The cab of a toy truck needs dark windows that hide what folds up inside. With x rearward, y across and z from the floor, the cab's sides lean in by 8.8 degrees from y ±20.7 at z 23.6. Front and roof are the line (x, z) 12.4, 18; 21.5, 51.8; 27.2, 55; 52, 55, bowed about an upright axis at x 110. Its corners are rounded by 6 and 9, the side edges by 5.4; walls are 1.2. The windscreen opening is 27.2 wide at z 41.5 and 26 at z 49.1. Each side window has corners at 24.1, 40; 27.3, 50; 38.6, 51; 38.6, 43.2; and 34.4, 40. The openings' corners are rounded, by 0.7 below and 1 above on the windscreen and by 0.6 to 0.8 on the side windows. Stay within 2.5 of the outer surface, and clear of two 4.5 mm posts at x 41.8, y ±17, and of a 1.2 mm rib on the middle of the roof behind x 36.3. The cab is open below. 300,000 sets a year.

Three loose panes would mean three fits per toy. A single inner shell that carries all three goes in from below in one move, and black ABS makes it opaque.

- The shell is 1.0 thick and follows the cab's inside with a gap of 0.05. It reaches 2.25 under the outer surface, within the limit.
- The panes stand 0.7 out of the shell into the openings, with 0.1 all round. They snap in and hold the piece, so it needs no screw or glue, and they end 0.55 behind the outer face, where they are hard to scratch or pick at.
- The lower edge is at z 39, just under the side windows. The rear edge at x 39.5 keeps it off the posts.
- A notch 2.4 wide in the roof clears the rib.

The raised panes face three ways, so the mould needs three slides. At this volume one such tool costs less than extra handling.

The part in build123d (millimetres):

```python
"""Glazing."""

import math
from functools import cache
from build123d import *

WALL = 1.2
DRAFT = 1
LEAST_DRAFT = 0.7
SILL_Z = 23.6
SEAM_X = 45.1
ROOF_Z = 55
CABIN_SIDE = [(12.4, 18), (21.5, 51.8, 6), (27.2, ROOF_Z, 9), (52, ROOF_Z), (52, 18)]
CABIN_Y, CABIN_LEAN, CABIN_EDGE, CABIN_BOW = 20.7, 8.8, 5.4, 110
WING_AT, WING_ROOT = 21, 12  # for swept bodies only, and the cabin isn't one
SIDE_WINDOW = [(24.1, 40, 0.6), (27.3, 50, 0.8), (38.6, 51, 0.6), (38.6, 43.2, 0.8), (34.4, 40, 0.8)]
WINDSCREEN = [(13.6, 41.5, 0.7), (13, 49.1, 1)]
ROOF_RAMP = [(36.3, 54.2), (36.5, 51.45, 0.4), (44.4, 53.4), (43.6, 54.2)]  # side view of the rib under the roof
GLASS_T, GLASS_GAP, PANE_H, GLASS_Z, GLASS_X = 1, 0.05, 0.65, 39, 39.5
DRUM_X = 55.1
DRUM_Z = 47.5
DRUM_TILT = 20
CUT, COMMON = Mode.SUBTRACT, Mode.INTERSECT
DRUM_AXIS = Vector(math.cos(math.radians(DRUM_TILT)), 0, math.sin(math.radians(DRUM_TILT)))
DRUM_FRAME = Plane((DRUM_X, 0, DRUM_Z), x_dir=(0, 1, 0), z_dir=DRUM_AXIS)


def slope(degrees):
    return math.tan(math.radians(degrees))


def level(axis, at):
    """The sketch plane square to an axis: "X", "Y", "Z", or "D", a tilted one that this part doesn't use."""
    return {"X": Plane.YZ.offset(at), "Y": Plane.XZ.offset(-at), "Z": Plane.XY.offset(at), "D": DRUM_FRAME.offset(at)}[axis]


def rect(u0, u1, v0, v1, radius=0):
    return [(u0, v0, radius), (u1, v0, radius), (u1, v1, radius), (u0, v1, radius)]


def about_v(half):
    return half + [(-c[0], *c[1:]) for c in reversed(half)]


def outline(corners, inset=0):
    """The sketch through these corners, each rounded by its radius, and moved inward by inset."""
    points = [Vector(*c[:2]) for c in corners]
    sense = math.copysign(1, sum(p.cross(q).Z for p, q in zip(points, points[1:] + points[:1])))
    turns = []
    for k, corner in enumerate(corners):
        a, b = (points[k] - points[k - 1]).normalized(), (points[(k + 1) % len(points)] - points[k]).normalized()
        point = points[k] + Vector(-a.Y - b.Y, a.X + b.X) * (sense * inset / (1 + a.dot(b)))
        if len(corner) < 3 or not corner[2]:
            turns.append([point])
            continue
        radius = max(corner[2] - inset * math.copysign(1, a.cross(b).Z * sense), 0.1)
        half = math.acos(a.dot(b)) / 2
        turns.append([point - a * radius * math.tan(half), point + (b - a).normalized() * radius * (1 / math.cos(half) - 1), point + b * radius * math.tan(half)])
    edges = []
    for turn, following in zip(turns, turns[1:] + turns[:1]):
        if len(turn) > 1:
            edges.append(Edge.make_three_point_arc(*turn))
        edges.append(Edge.make_line(turn[-1], following[0]))
    return Face(Wire(edges))


def pad(axis, corners, start, end, draft=0, inset=0, mode=Mode.ADD):
    """Extrudes an outline along an axis; with draft it narrows toward the end."""
    base = level(axis, start) * outline(corners, inset)
    if not draft:
        return extrude(base, amount=abs(end - start), dir=level(axis, end).origin - level(axis, start).origin, mode=mode)
    return loft([base, level(axis, end) * outline(corners, inset + abs(end - start) * slope(draft))], ruled=True, mode=mode)


def flank(y, lean, spread=0, inset=0):
    """The plane of a right-hand panel: y at the sill, leaning in toward the top and spreading toward the rear."""
    return Plane((0, y, SILL_Z), z_dir=(-slope(spread), 1, slope(lean))).offset(-inset)


def panel_body(side_view, right, edge, inset=0, bow=None, sweep=None):
    """A rounded volume of the bodywork between two flanks: its side view, straight, bowed about an upright axis at x = bow, or swept back as a pair of wings."""
    with BuildPart() as body:
        if bow:
            upright = Axis((bow, 0, 0), (0, 0, 1))
            revolve((Plane.XZ * outline(side_view, inset)).rotate(upright, -60), upright, 120)
        elif sweep:
            extrude((level("Y", WING_AT) * outline(side_view, inset)).translate(Vector(sweep) * (WING_ROOT - WING_AT)), amount=20, dir=sweep)
        else:
            pad("Y", side_view, -30, 30, inset=inset)
        right = right.offset(-inset)
        left = Plane((right.origin.X, -right.origin.Y, right.origin.Z), z_dir=(right.z_dir.X, -right.z_dir.Y, right.z_dir.Z))
        flanks = [right] if sweep else [right, left]
        for plane in flanks:
            split(bisect_by=plane, keep=Keep.BOTTOM)
        back = max(corner[0] for corner in side_view) - inset - 0.1
        rims = [e for plane in flanks for e in body.edges() if all(abs(plane.to_local_coords(e @ t).Z) < 1e-4 for t in (0, 0.5, 1))]
        fillet([e for e in rims if e.bounding_box().max.Z > SILL_Z and (e @ 0.5).X < back], max(edge - inset, 0.3))
        if sweep:
            mirror(about=Plane.XZ)
    return body.part


@cache
def cabin(inset=0):
    with BuildPart() as part:
        add(panel_body(CABIN_SIDE, flank(CABIN_Y, CABIN_LEAN), CABIN_EDGE, inset, bow=CABIN_BOW))
        back = Plane((SEAM_X, 0, SILL_Z), z_dir=(1, 0, slope(DRAFT))).offset(-inset)
        split(bisect_by=back, keep=Keep.BOTTOM)
        fillet([e for e in part.faces().sort_by(Axis.X)[-1].edges() if (e @ 0.5).Z > SILL_Z], max(2 - inset, 0.3))
    return part.part


seat = WALL + GLASS_GAP
with BuildPart() as part:
    pad("X", about_v(WINDSCREEN), 15, 26, inset=0.1)
    pad("Y", SIDE_WINDOW, -22, 22, inset=0.1)
    add(cabin(WALL - PANE_H), mode=COMMON)
    add(cabin(seat))
    add(cabin(seat + GLASS_T), mode=CUT)
    pad("Z", rect(0, GLASS_X, -25, 25), GLASS_Z, 60, LEAST_DRAFT, mode=COMMON)
    pad("Z", rect(ROOF_RAMP[0][0] - 0.6, SEAM_X, -WALL, WALL, 0.6), GLASS_Z, ROOF_Z, mode=CUT)  # for the rib under the roof

result = part.part
```
